Between the warm chamber of a drying cabinet and the electrics below it we need an airtight floor.

Measure from the frame's front face and its centre line.
- It lies on a ring of 20 mm wide bars, 310 x 370 mm outside. Posts fill the four 20 mm corners.
- On the side bars, window lips stand up from 142.8 mm off the centre line outwards.
- Four shelf uprights stand on the floor. Their M3 screws go into the side bars 139.6 mm off the centre line, at 42.5, 65.5, 270.5 and 293.5 mm from the front.
- The uprights bring down 100 N in all. A tray of drying beads, 10 N, slides on the floor.
- A sensor lead passes through a grommet for a 7 mm hole, 129.5 mm left and 168 mm back. Four mains cores pass through one for a 12 mm hole, on the centre line 340 mm back.
- The chamber runs at 60 °C. The floor must be earthed.
- 600 a year, without a dedicated tool.

A flat plate is enough, because the uprights stand over the side bars and press the floor onto them. Only the tray loads the free span: 5 x 10 x 270³/(384 x 70000 x 93) = 0.4 mm of sag for 1.5 mm aluminium. The plate is 5052, laser cut and powder coated, and it is bedded in silicone all round to keep room air out.

The outline is a cross that fits round the posts with 0.5 mm to spare. It covers 19 mm of the front and rear bars. At the sides it stops 142 mm from the centre line, 0.8 mm short of the window lips, and still rests on 7 mm of bar.

The eight screws pass through 4 mm notches that are open to the edge. Closed holes would leave a strip of only 0.4 mm there.

Two round holes take the grommets. A 4 mm hole takes a clinched earth stud that points down, with its head flush, so the tray slides over it. The stud goes in before the plate is coated. Its thread and a 10 mm pad round it on the underside are masked, because the 8 mm ring of the earth lug must lie on bare metal.

CAD program (build123d, mm):

```python
"""Floor."""

from build123d import *

WIDTH = 310
DEPTH = 370
TUBE = 20
CLEAR_W, CLEAR_D = WIDTH - 2 * TUBE, DEPTH - 2 * TUBE
MID_Y = DEPTH / 2
SHEET = 1.5
SEAM = 0.5
M3_LOOSE = 4
STUD_D = 4
UPRIGHT_D = 9
UPRIGHT_X = 133
UPRIGHT_SCREWS = 23
UPRIGHT_SCREW_X = 139.6
RAIL_Y = 168
HOOK_SPAN = 228
UPRIGHT_YS = (RAIL_Y - HOOK_SPAN / 2, RAIL_Y + HOOK_SPAN / 2)
UPRIGHT_SCREW_YS = [y + s * UPRIGHT_SCREWS / 2 for y in UPRIGHT_YS for s in (-1, 1)]
PROBE_HOLE, PROBE_HOLE_AT = 7, (-129.5, 168)
LOOM_HOLE = 12
LOOM_HOLE_AT = (0, 340)
FLOOR_EARTH = (-60, 250)
SIDES = (-1, 1)

with BuildPart() as floor:
    with BuildSketch():
        with Locations((0, MID_Y)):
            Rectangle(CLEAR_W - 2 * SEAM, DEPTH - 2)
            Rectangle(2 * (UPRIGHT_X + UPRIGHT_D), CLEAR_D - 2 * SEAM)
        with Locations([(s * (UPRIGHT_X + UPRIGHT_D), y) for s in SIDES for y in UPRIGHT_SCREW_YS]):
            SlotCenterToCenter(2 * (UPRIGHT_X + UPRIGHT_D - UPRIGHT_SCREW_X), M3_LOOSE, mode=Mode.SUBTRACT)
    extrude(amount=SHEET)
    for at, d in ((PROBE_HOLE_AT, PROBE_HOLE), (LOOM_HOLE_AT, LOOM_HOLE), (FLOOR_EARTH, STUD_D)):
        with Locations(at):
            Hole(d / 2)

result = floor.part
```
